Four shaft ends on a taphole drill, all tapped M24, should share one retaining disc. The first is a pivot on which a yoke turns. There the disc runs against a bronze flange with a 60 mm bore and an 80 mm outside, and holds back up to 21 kN. Two more are 57.15 mm bars in a plate, one in a round hole and one in a slot 59.25 mm long. The last is a 50 mm axle that is clamped across a 50 mm wide slot. The screw heads measure 36 mm across flats. With dust and vibration everywhere, forty discs are needed a year.

One size for four places saves a drawing and a spare, so the hardest place sets it: the pivot, with 21 kN.

The disc is turned from S355, 75 mm across. That stays within the 80 mm bronze flange, overlaps the ends of the bar's slot by almost 6 mm at worst, and bridges the axle's slot with 11.5 mm of flat face on each side. On the bronze it bears on a ring from about 62 to 73 mm, at 18 MPa.

Thickness follows from bending. The load acts about 16 mm outside the edge of the screw's head. Reckoned as a simple cantilever ring, 8 mm gives about 280 MPa, below the 325 of S355 bar in this size. At 6 mm it would be 500 MPa and would dish.

At the axle the disc spans the slot, so there the screw's own pull bends it. Beside the hole 50 mm of width is left, which yields at about 23 kN, and a fully tightened M24 pulls with over 100. So the axle's screw is tightened to only 70 Nm, with thread lock. That gives about 15 kN and 210 MPa.

The hole is 25 mm, the close clearance for M24 (the normal one is 26), which keeps the disc central. All edges have a 1 mm chamfer, so the running face does not scrape the bronze.

The model, in CadQuery:

```python
"""End washer."""

import cadquery as cq

CLEAR = {6: 6.6, 8: 9, 10: 11, 12: 13.5, 16: 17.5, 20: 22, 24: 25}


def ring(bore, d, length, edge=1):
    return (
        cq.Workplane("XY")
        .circle(d / 2)
        .circle(bore / 2)
        .extrude(length)
        .edges("%CIRCLE")
        .chamfer(edge)
    )


def make_end_washer():
    return ring(CLEAR[24], 75, 8)


result = make_end_washer()
```
